While this part is in place a satellite stays switched off. Someone pulls it out by hand before flight, and it may go in and out many times on the ground.

It slides in a stainless bush, 4.0 mm bore and 8 mm long. Measure from the bush's outer end, inward. At 5 mm a ball plunger presses in from the side: 1.5 mm ball, 3 to 4.5 N. It should hold the part home with about 5 N, and click there only.

At 13.4 mm is the axis of a switch roller, 4.8 mm in diameter. The switch is safely pressed when the roller's surface is 1.5 mm from the bore's axis. With the part out, the roller comes in 1.9 mm further, and the part must lift it again.

Outside, the bush lies behind a 10 mm hole in a wall and a 12.5 mm hole in a panel, whose outer face is 3.4 mm out. A 28 mm split ring, 1.3 x 2 mm in section, is the handle. We need two a year.

It is a round part that slides in stainless, so it is turned from 303, which cuts cleanly, and passivated. The 3.95 mm shank leaves 0.05 mm in the bore.

A groove 0.25 mm deep lies 5 mm from the head, under the ball. At its edge the ball climbs about 47 degrees, so pulling out takes at least 3 x 1.06 = 3.2 N before friction; the 5 N is to be tried. It is the only groove, so the pin cannot click in half way.

Past the bush the shank tapers to a 3 mm nose, which holds the roller's surface 1.5 mm off the axis. The nose is plain from 12.5 to 16 mm, so small errors in depth do not move the switch. From there a cone runs to a 1 mm tip at 19 mm, which gets under the free roller and lifts it.

The 7 mm head seats on the bush and passes the wall's hole. It is 6.2 mm long, so it stands 2.8 mm out of the panel, and its 3 mm cross hole takes the ring.

The part in build123d (millimetres):

```python
"""Flight pin. From the underside of its head. Its only groove is the detent's, so it clicks at home alone; the switch's roller rides on the plain nose."""

from build123d import *

DETENT_AT, DETENT_DEPTH, DETENT_GROOVE_R = 5, 0.25, 0.8
PIN_D, PIN_HEAD_D, PIN_HEAD_L, PIN_EYE_D, PIN_EYE = 3.95, 7, 6.2, 3, 3.3
PIN_TAPER = (8.5, 12.5)
PIN_CONE_AT = 16
PIN_L = 19
PIN_NOSE_D, PIN_TIP_D = 3, 1


def outline(corners):
    """A polygon through (u, v) or (u, v, radius)."""
    with BuildSketch() as sketch:
        add(Face(Wire.make_polygon([c[:2] for c in corners])))
        for u, v, r in (c for c in corners if len(c) == 3):
            fillet(sketch.vertices().sort_by_distance((u, v))[0], r)
    return sketch.sketch


r, head, nose = PIN_D / 2, PIN_HEAD_D / 2, PIN_NOSE_D / 2
with BuildPart() as pin:
    with BuildSketch(Plane.XZ):
        add(outline([(0, -PIN_HEAD_L), (head - 0.6, -PIN_HEAD_L), (head, 0.6 - PIN_HEAD_L), (head, 0), (r, 0),
                     (r, PIN_TAPER[0]), (nose, PIN_TAPER[1]), (nose, PIN_CONE_AT), (PIN_TIP_D / 2, PIN_L), (0, PIN_L)]))
        with Locations((r - DETENT_DEPTH + DETENT_GROOVE_R, DETENT_AT)):
            Circle(DETENT_GROOVE_R, mode=Mode.SUBTRACT)
    revolve(axis=Axis.Z)
    with Locations(Plane.YZ), Locations((0, -PIN_EYE)):
        Cylinder(PIN_EYE_D / 2, 2 * PIN_HEAD_D, mode=Mode.SUBTRACT)

result = pin.part
```
